On a toy car's axle a bearing is trapped between the wheel's hub and a stop on its inner side. The axle's shoulder is too small to be that stop: at 2.5 mm it would slip into the bearing's 2.8 mm mouth. Design the piece between them.

From the hub's face, the bearing takes 4.8 mm and is 4.8 mm across. It is made of acetal. The shoulder's 45 degree cone starts at 7.33 mm, where the axle is 2 mm, and reaches 2.5 mm at 7.58 mm. A gear's flat face turns with the axle at 9.6 mm. We want 0.4 mm of end play in all.

The piece has to slide over a knurl of 2.06 mm by hand. It runs dry at 70 rpm, and the side load reaches about 1.4 N when the wheel is held. We use 200,000 a year.

A loose ring does the job, because bearing and shoulder trap it. The bore is 2.15 mm, which slips over the 2.06 mm knurl. Its 45 degree lead-in, 0.3 mm deep, seats on the shoulder's cone and centres the ring.

That seat puts the inner end 7.7 mm from the hub. With a length of 2.5 mm the other face lies at 5.2 mm, which leaves the 4.8 mm bearing its 0.4 mm of play. The gear stays 1.9 mm away.

The outside is 5 mm with 0.3 mm edge radii, so the flat face reaches 4.4 mm across and bears well outside the 2.8 mm mouth. Both ends are alike, so it can't be fitted the wrong way round.

It is moulded in acetal, which slides dry at this small load. Acetal wears faster on an acetal bearing than on steel, but 1.4 N on the 9 mm² where the faces meet is under 0.2 MPa, which is little for a toy. The mould parts where one edge radius ends, with the gate on that line.

The model, in build123d:

```python
"""Axle collar. Thrust ring between the bearing and the axle's shoulder. Its bearing-side face is on z = 0, 5.2 mm from the hub's face, and +z runs toward the gear."""

from build123d import *

UP = (Align.CENTER, Align.CENTER, Align.MIN)
AXLE_D = 2
COLLAR_BORE = AXLE_D + 0.15  # slips over the wheel's knurl
LEAD_IN = 0.3
SPACER_D, SPACER_L, COLLAR_EDGE_R = 5, 2.5, 0.3


def bore_section(diameter, length):
    """Half section of a bore along z, with a lead-in at each mouth."""
    r = diameter / 2
    with BuildSketch(Plane.XZ) as section:
        Polygon((0, 0), (r + LEAD_IN, 0), (r, LEAD_IN), (r, length - LEAD_IN), (r + LEAD_IN, length), (0, length), align=None)
    return section.sketch


bore = bore_section(COLLAR_BORE, SPACER_L)
with BuildPart() as collar:
    Cylinder(SPACER_D / 2, SPACER_L, align=UP)
    fillet(collar.edges().filter_by(GeomType.CIRCLE), COLLAR_EDGE_R)
    revolve(bore, Axis.Z, mode=Mode.SUBTRACT)

result = collar.part
```
